The part joins a rubber tyre to a gearmotor shaft on a classroom robot. Pupils must be able to pull it off and push it on.

Measure from the gearbox's outer face. The steel shaft is 3 mm with a flat leaving 2.5 mm, and ends at 9.7 mm. A 5 mm collar stands 0.4 mm out from the face. Up to 2 mm out, anything round the shaft turns in a slot 8.2 mm wide. The tyre's middle plane is at 11 mm. The tyre is 15 mm wide, with a relaxed bore of 53 mm and an inner rib 1.8 mm wide and 1 mm high at its middle.

The wheel carries 4.4 N and up to 0.14 N·m at stall, and turns at up to 120 rpm. Pupils also fix decorations to it with 4 mm rivets. Two go on each robot, 6,000 a year.

Acetal is tough and slides well, so it suits a push-on fit, and 6,000 a year justify a mould.

The blind D-bore stops on the shaft's end, which sets the tyre's plane. The flat carries the torque: 140 N·mm / 0.75 mm = 187 N on about 7.7 × 1.12 mm. That is some 43 MPa at the edge, below acetal's yield of about 65 MPa. Three crush ribs grip the shaft, so bore tolerance matters less.

The neck is 7 mm across and starts 0.9 mm from the gearbox, clear of collar and slot.

The rim is 54 mm, which stretches the tyre by 1 mm, and a groove takes its rib. Two mould slides form that groove. Four spokes stand on a 2 mm web and are hollow from behind, and a recess thins the centre, so that no thick spot sinks. Holes of 4.2 mm in the spokes and between them take the rivets.

The model, in build123d:

```python
"""Wheel hub. The axis is z, the outer face looks to +z and the middle of the rim is at z = 0, 11 mm from the gearbox's face.
MOTOR_X (the gearbox's face), TYRE_X and HUB_BOSS_X are measured from the robot's middle."""

import math
from build123d import *

LOW = (Align.CENTER, Align.CENTER, Align.MIN)
DRAFT = 0.6
WALL = 1.6
LEAD_IN = 0.3


def slope(angle):
    return math.tan(math.radians(angle))


SHAFT_D = 3
SHAFT_FLAT = 1
SHAFT_OUT = 9.7
BORE_PLAY, CRUSH, CRUSH_RIB_R = 0.06, 0.2, 0.4  # the hub grips by ribs that yield 0.2 across the bore
MOTOR_X = 62.5
TYRE_X = 73.5
RIM_D, RIM_W = 54, 8
RIM_GROOVE, RIM_GROOVE_W = 1, 1.8
WEB_T, SPOKE_W, SPOKE_SKIN, POCKET_R = 2, 8, 2, 1
SPOKE_LEDGE, SPOKE_LEDGE_DEPTH, SPOKE_ROOT_R = 0.6, 0.8, 2
SPOKE_HOLE_D, SPOKE_HOLE_R = 4.2, (14.5, 22)
EYELET_D, EYELET_BORE, EYELET_R, EYELET_H = 9.6, 7.2, 19.5, 2
HUB_RECESS_D, HUB_RECESS_DEPTH = 9.6, 2.5
HUB_BOSS_D, HUB_BOSS_X, SPOKE_CORE_FROM = 7, 63.4, 7
HUB_SEAT = MOTOR_X + SHAFT_OUT - TYRE_X  # the bore is blind, and its floor stops on the shaft's end


def d_section(play=0.0):
    """The gearmotor's D-shaft."""
    with BuildSketch() as section:
        Circle((SHAFT_D + play) / 2)
        with Locations((0, SHAFT_FLAT)):
            Rectangle(SHAFT_D + 1, SHAFT_D, align=(Align.CENTER, Align.MIN), mode=Mode.SUBTRACT)
    return section.sketch


def d_bore():
    """The flat carries the torque. Two crush ribs pinch the shaft from its sides, and a third presses it against the flat."""
    with BuildSketch() as bore:
        add(d_section(BORE_PLAY))
        with PolarLocations((SHAFT_D - CRUSH) / 2 + CRUSH_RIB_R, 3, 180, 270):
            Circle(CRUSH_RIB_R, mode=Mode.SUBTRACT)
    return bore.sketch


def spoke_cores():
    """The hollows in the back of the spokes."""
    length = RIM_D / 2 - WALL - SPOKE_CORE_FROM
    with BuildPart() as cores:
        with BuildSketch(Plane.XY.offset(-WEB_T / 2)), PolarLocations(SPOKE_CORE_FROM + length / 2, 4):
            RectangleRounded(length - 0.4, SPOKE_W - 2 * WALL + 0.4, POCKET_R)
        extrude(amount=(RIM_W + WEB_T) / 2 - SPOKE_SKIN, taper=DRAFT)
    return cores.part


face, rim, back = RIM_W / 2, RIM_D / 2, HUB_BOSS_X - TYRE_X
lean = face * slope(DRAFT)
with BuildPart() as hub:
    with BuildSketch(Plane.XZ):
        Polygon((0, face), (0, back), (HUB_BOSS_D / 2 - 2 * lean, back), (HUB_BOSS_D / 2, -WEB_T / 2), (rim - WALL, -WEB_T / 2), (rim - WALL + lean, -face),
                (rim - lean, -face), (rim, -RIM_GROOVE_W / 2), (rim - RIM_GROOVE, -RIM_GROOVE_W / 2), (rim - RIM_GROOVE, RIM_GROOVE_W / 2), (rim, RIM_GROOVE_W / 2), (rim - lean, face), align=None)
    revolve()
    for ledge, depth in ((0, SPOKE_LEDGE_DEPTH), (SPOKE_LEDGE, face - WEB_T / 2)):
        with BuildSketch(Plane.XY.offset(face)) as pockets:
            Circle(rim - WALL)
            with PolarLocations(0, 2, angular_range=180):
                Rectangle(RIM_D, SPOKE_W + 2 * ledge, mode=Mode.SUBTRACT)
            roots, tips = pockets.vertices().group_by(lambda corner: corner.center().length > SPOKE_W)
            fillet(roots, SPOKE_ROOT_R - ledge)
            fillet(tips, POCKET_R)
        extrude(amount=-depth, mode=Mode.SUBTRACT)
    with Locations((0, 0, WEB_T / 2)), PolarLocations(EYELET_R, 4, 45):
        Cylinder(EYELET_D / 2, EYELET_H, align=LOW)
        Cylinder(EYELET_BORE / 2, EYELET_H, align=LOW, mode=Mode.SUBTRACT)
        Hole(SPOKE_HOLE_D / 2)
    add(spoke_cores(), mode=Mode.SUBTRACT)
    for radius in SPOKE_HOLE_R:
        with PolarLocations(radius, 4):
            Hole(SPOKE_HOLE_D / 2)
    with Locations((0, 0, face)):
        Hole(HUB_RECESS_D / 2, HUB_RECESS_DEPTH)
    extrude(Plane.XY.offset(back) * d_bore(), HUB_SEAT - back, dir=(0, 0, 1), mode=Mode.SUBTRACT)
    with Locations((0, 0, back)):
        Cone(SHAFT_D / 2 + LEAD_IN, SHAFT_FLAT - LEAD_IN, SHAFT_D / 2 - SHAFT_FLAT + 2 * LEAD_IN, align=LOW, mode=Mode.SUBTRACT)

result = hub.part
```
